Inside a round drinks cupboard, a loose shelf carries 50 N of glasses and draws straight out to the front when bottles go in. Positions are from the drum's axis. The back wall has a radius of 121.9 mm. At 30 degrees either side of the back, pins stand 11 mm in from the wall, one below and one above the shelf, 13 mm apart. Side posts at 105 degrees from the back have housings 13 mm high, open to 235.5 mm apart at their front edge; the posts themselves stand 210 mm apart. When the door is shut, its two solid edges start at those same 105-degree lines and reach in to 107.5 mm from the axis, and its curved inner face lies at 121.9 mm. The shelf must not tip when a glass stands at its front. 60 a year.

The shelf has to stay flat in dry winters and slide without sticking, so it is 12 mm plywood, routed in one set-up, with varnished cherry faces and a filled black edge. In the 13 mm housings it has 1 mm of play.

Straight sides 234 mm apart run in the housings with about 0.75 mm to spare each side and bear on some 12 mm of each post. The back is round and stops against the wall. The front is round too, 3 mm short of the door. Both front corners are cut away 1.5 mm clear of the door's solid edges, which keep the shelf in when shut. The cut-outs have 5 mm inside radii for the router.

The front overhangs the housings by 89 mm. With 50 N there, the upper pins, 126 mm behind, hold down 50 x 89 / 126 = 35 N.

The part in FreeCAD (millimetres):

```python
"""Shelf."""

import FreeCAD as App
import Part
from FreeCAD import Vector

VENEER = 0.6
DRUM_D = 275
PLIES, PLY_T = 10, 1.5  # cross-laid and glued over a form, under the veneer
GAP = 1.5
WALL = PLIES * PLY_T
DRUM_R = DRUM_D / 2
PLY_R = DRUM_R - VENEER
BORE_R = PLY_R - WALL
DOOR_SPAN = 150  # degrees of the drum that the door takes up, at the front
JAMB_AT = 180 - DOOR_SPAN / 2  # from the middle of the back
POST_DEPTH = 30
DISC_R = BORE_R - GAP  # floor and ceiling follow the door
SHELF_W = 234
SHELF_T = 12
SHELF_CORNER = 5

part = Part.makeCylinder(DISC_R, SHELF_T, Vector(GAP, 0, 0)).common(
    Part.makeBox(DRUM_D, SHELF_W, SHELF_T, Vector(-DRUM_R, -SHELF_W / 2, 0))
)

# where the stiles swing
notch = Part.makeBox(
    2 * (POST_DEPTH + GAP),
    DRUM_R,
    SHELF_T,
    Vector(-(POST_DEPTH + GAP), -DRUM_R / 2, 0),
)
upright = [e for e in notch.Edges if abs(e.tangentAt(e.FirstParameter).z) > 0.99]
notch = notch.makeFillet(SHELF_CORNER, upright)
for side in (-1, 1):
    part = part.cut(
        notch.translated(Vector(DRUM_R, side * (DRUM_R / 2 - GAP), 0))
        .rotated(Vector(0, 0, 0), Vector(0, 0, 1), side * JAMB_AT)
    )

result = part.removeSplitter()
Part.show(result)
```
